A round cap closes the back of a robot's wrist and carries its status light. Let z = 0 be the flat end of the wrist cover, with z outward.

- The cover's end is Ø76 with a Ø53 opening. Three M2.5 threaded posts stand behind it at radius 31.5, spaced 120°.
- A clear light ring, Ø74 outside and 1.7 mm thick, fills z = 1 to 4 and is glued to the cap. Foam lies under it.
- A Ø50 light board hangs in the opening, its outer face at z = −3.5. It has three holes for 2.2 mm tapping screws at radius 8, at angles midway between the posts.

The cap's screws also pull the wrist cover home. People touch it, and ink may splash it: IP54. White, 1,500 a year.

White PC-ABS, injection moulded, suits a part that is touched and seen, and one shot forms all the posts. The cap is a shallow dome, 2.5 mm thick in the middle, with a 3 mm rim that covers the light ring.

Three outer posts reach down 4 mm to the cover's end, so the screws clamp plastic on plastic and the foam is squeezed only as far as the posts allow. Each post's foot has a recess for an O-ring, because these screws pass inside the sealed edge.

The screw heads sit at z = 5.2 in slots that open at the rim. Three slimmer posts, at radius 8, reach to z = −3.5 and hold the light board; their holes stop at z = 5 and leave the outside closed. Posts, holes and slots all taper slightly, so that the cap leaves the mould.

The part in OpenSCAD (millimetres):

```openscad
// Wrist cap.

$fn = 96;

CAP_R = 37;
LIGHT_HEIGHT = 4;
CAP_THICK = 3;
CAP_SCREW_R = 31.5;
COVER_WALL = 2.5;
CORD_GROOVE = 0.65;
SCREW_SEAL_R = 1.65;
CAP_ANGLES = [150, 270, 30];
CAP_POST_R = 3.1;
LIGHT_DROP = 3.5;
LIGHT_SCREW_R = 8;

CAP_SCREWS = [for (a = CAP_ANGLES) -a];
CAP_SEAT = LIGHT_HEIGHT + 1.2;
top = LIGHT_HEIGHT + CAP_THICK;
eps = 0.01;

module around(radius, angles) {
    for (a = angles) rotate([0, 0, a]) translate([radius, 0, 0]) children();
}

// Points of an arc that leaves the axis level at height z and falls by drop at radius run.
function dome(run, z, drop, steps = 32) =
    let (r = (run * run + drop * drop) / (2 * drop))
    [for (i = [0:steps]) let (x = run * i / steps) [x, z - r + sqrt(r * r - x * x)]];

module cover() {
    crown = dome(CAP_R - 1, top + 0.8, 0.8);
    under = dome(CAP_R - 10, top + 0.8 - COVER_WALL, top + 0.8 - COVER_WALL - LIGHT_HEIGHT);
    rotate_extrude($fn = 240)
        polygon(concat(
            crown,
            [[CAP_R - 0.2, top - 0.8], [CAP_R - 0.1, LIGHT_HEIGHT]],
            [for (i = [len(under) - 1:-1:0]) under[i]]
        ));
}

// For an O-ring round each screw that stands inside a gasket.
module seal_recess() {
    translate([0, 0, -0.5])
        cylinder(r1 = SCREW_SEAL_R + 0.6, r2 = SCREW_SEAL_R + 0.55, h = CORD_GROOVE + 0.5);
}

// Seat for a screw head, open at the rim and widening upwards.
module screw_seat() {
    hull()
        for (x = [0, 8])
            translate([x, 0, CAP_SEAT])
                cylinder(r1 = 2.8, r2 = 2.8 + 4 * tan(3), h = 4);
}

difference() {
    union() {
        cover();
        around(CAP_SCREW_R, CAP_SCREWS)
            cylinder(r1 = CAP_POST_R - 0.05, r2 = CAP_POST_R + 0.1, h = LIGHT_HEIGHT + eps);
        around(LIGHT_SCREW_R, CAP_ANGLES)
            translate([0, 0, -LIGHT_DROP])
                cylinder(r1 = 2.3, r2 = 2.45, h = LIGHT_DROP + LIGHT_HEIGHT + 2);
    }
    around(CAP_SCREW_R, CAP_SCREWS) {
        cylinder(r1 = 1.35, r2 = 1.5, h = top);
        seal_recess();
        screw_seat();
    }
    around(LIGHT_SCREW_R, CAP_ANGLES)
        translate([0, 0, -LIGHT_DROP - eps])
            cylinder(r1 = 0.92, r2 = 0.84, h = LIGHT_DROP + LIGHT_HEIGHT + 1 + eps);
}
```
